This is the fixed half of a drone arm's folding hinge; 1,200,000 a year serve front and rear arms alike. Heights are from the frame's seat, which is glass-filled nylon 4.2 mm thick with a 7 mm hole on the hinge axis. A pin with a 4 mm shank comes down the axis; 1 mm below the seat it narrows by a 45 degree cone to an M3 x 0.5 tip that ends at -5.4 mm. Above turns a sleeve of 8.5 mm bore, from 1.7 mm up. Its two stop wings reach 8.65 mm radius and start 3.3 mm up; their faces are 178 degrees apart on front arms, which fold 108, and 248 on rear arms, which fold 178. Inside it a cam with two opposite notches, 1 mm deep, is pressed down with 150 N. Round the axis each flank of a notch spans 22 degrees, a slope of about 40 degrees at mid radius, and its floor spans 12 degrees on rear arms and 74 on front arms. The arm's hub has an 18.2 mm bore. Rear leads pass a 3.4 mm hole 7.4 mm off the axis. A stop takes up to 1.6 N m, of which 1.3 passes on to the frame.

Both arm types leave 70 degrees between wing faces and travel, so one pair of lugs with outer faces 70 degrees apart serves all four hinges.

The worst stop load is 1.6 N m at 7.4 mm radius, 216 N on one lug. Each lug is about 2.1 mm thick and 2.45 mm deep; loaded 2.8 mm above its root it sees about 350 MPa. That calls for hardened steel. With teeth, lugs and pegs in one small piece, metal injection moulding in stainless 420 gives the form and leaves only the thread to cut.

The flange is 18 mm across and 1.6 mm thick. Two 2.5 mm pegs, 6.8 mm off the axis, carry the 1.3 N m into the nylon at about 96 N each, so the three screws only hold the base down. An 8.44 mm boss centres the sleeve, and two teeth 1 mm high stand on it. A 4.06 mm socket takes the pin's shank, which keeps bending off the thread. A slot between the lugs lets the leads through.

The part in FreeCAD (millimetres):

```python
"""Hinge base. The pin's shank stands in a socket, which takes its bending off the thread; the sleeve turns on the boss under the teeth."""

import math
import FreeCAD as App
import Part
from FreeCAD import Vector

CLEAR = 2
HUB_BORE = 9.1
FLANGE_T = 1.6
HINGE_PCR = 6.8
LUG_SPAN = 35
LUG_TOP = 5.5
WIRE_R = 7.4
SEAT_HOLE = 7
HINGE_SCREWS, HINGE_PEGS, PEG_D, PEG_L = (60, 180, 300), (120, 240), 2.5, 3  # angles; the pegs take the arm's torque into the frame
SLEEVE_BORE = 8.5
WING_R = 8.65
CAM_D = SLEEVE_BORE - 0.06
CAM_FLOOR = 2.4
CAM_RISE = 1
CAM_FLANK = 22
CAM_TOOTH = 12
PIN_D = 4
PIN_SHOULDER = -1
PIN_THREAD = 3
PIN_TIP = -5.4
BASE_RELIEF = -2.4

ORIGIN, X, Z = Vector(0, 0, 0), Vector(1, 0, 0), Vector(0, 0, 1)


def slope(degrees):
    return math.tan(math.radians(degrees))


def polar(r, degrees):
    return r * math.cos(math.radians(degrees)), r * math.sin(math.radians(degrees))


def polygon(points):
    return Part.makePolygon(points + points[:1])


def sector(r0, r1, a0, a1, z, height, taper):
    """Part of a ring that stands on z, its walls drafted inward."""
    inset = height * slope(taper)
    ring = Part.makeCone(r1, r1 - inset, height, Vector(0, 0, z))
    ring = ring.cut(Part.makeCone(r0, r0 + inset, height, Vector(0, 0, z)))
    for a, y, tilt in ((a0, 0, -taper), (a1, -10, taper)):
        side = Part.makeBox(15, 10, height + 4, Vector(0, y, -2))
        side.Placement = App.Placement(Vector(0, 0, z), App.Rotation(Z, a) * App.Rotation(X, tilt))
        ring = ring.common(side)
    return ring


def revolved(*points):
    """A profile of (r, z) points revolved about Z."""
    return Part.Face(polygon([Vector(r, 0, z) for r, z in points])).revolve(ORIGIN, Z, 360)


def cam_teeth(width, z):
    """Two opposite teeth that stand on z along y, with helical flanks and tips so many degrees wide."""
    rings = [polygon([Vector(*polar(r, turn), z + rise) for r, turn in ((1, -half), (12, -half), (12, half), (1, half))])
             for half, rise in ((width / 2 + CAM_FLANK, 0), (width / 2, CAM_RISE))]
    tooth = Part.makeLoft(rings, True, True)
    return [tooth.rotated(ORIGIN, Z, turn) for turn in (90, 270)]


tapped = True

pilot, socket, relief = SEAT_HOLE / 2 - 0.03, PIN_D / 2 + 0.03, PIN_THREAD / 2 + 0.05

tooth_round = Part.makeCylinder((CAM_D - 0.3) / 2, 6)
teeth = [tooth.common(tooth_round) for tooth in cam_teeth(CAM_TOOTH, CAM_FLOOR)]

base = revolved((0, PIN_TIP), (pilot - 0.4, PIN_TIP), (pilot - 0.05, PIN_TIP + 0.4), (pilot, 0), (HUB_BORE - 0.1, 0), (HUB_BORE - 0.1, FLANGE_T - 0.3),
                (HUB_BORE - 0.4, FLANGE_T), (CAM_D / 2, FLANGE_T), (CAM_D / 2, CAM_FLOOR), (0, CAM_FLOOR))

# the stops, either side of the leads
stops = [sector(6.2, WING_R, a0, a1, FLANGE_T, LUG_TOP - FLANGE_T, 0.7) for a0, a1 in ((19, LUG_SPAN), (-LUG_SPAN, -19))]

peg = revolved((0, 0), (0, -PEG_L), (PEG_D / 2 - 0.35, -PEG_L), (PEG_D / 2 - 0.02, 0.4 - PEG_L), (PEG_D / 2 + 0.01, 0))
pegs = [peg.translated(Vector(*polar(HINGE_PCR, a), 0)) for a in HINGE_PEGS]

base = base.multiFuse(teeth + stops + pegs).removeSplitter()

for a in HINGE_SCREWS:
    base = base.cut(Part.makeCylinder((CLEAR - 0.1) / 2, 3, Vector(*polar(HINGE_PCR, a), -1)))

x0 = WIRE_R - 1.7
notch = Part.makeBox(12 - x0, 3.4, 3, Vector(x0, -1.7, -1))
notch = notch.makeFillet(1.6, [e for e in notch.Edges if e.BoundBox.ZLength > 2])
base = base.cut(notch)

base = base.cut(revolved((0, 6), (socket, 6), (socket, PIN_SHOULDER + socket - PIN_D / 2), (relief, PIN_SHOULDER + relief - PIN_D / 2),
                         (relief, BASE_RELIEF), (0, BASE_RELIEF)))
if tapped:
    base = base.cut(Part.makeCylinder(PIN_THREAD / 2, 1 - PIN_TIP, Vector(0, 0, PIN_TIP - 1)))

result = base.removeSplitter()
Part.show(result)
```
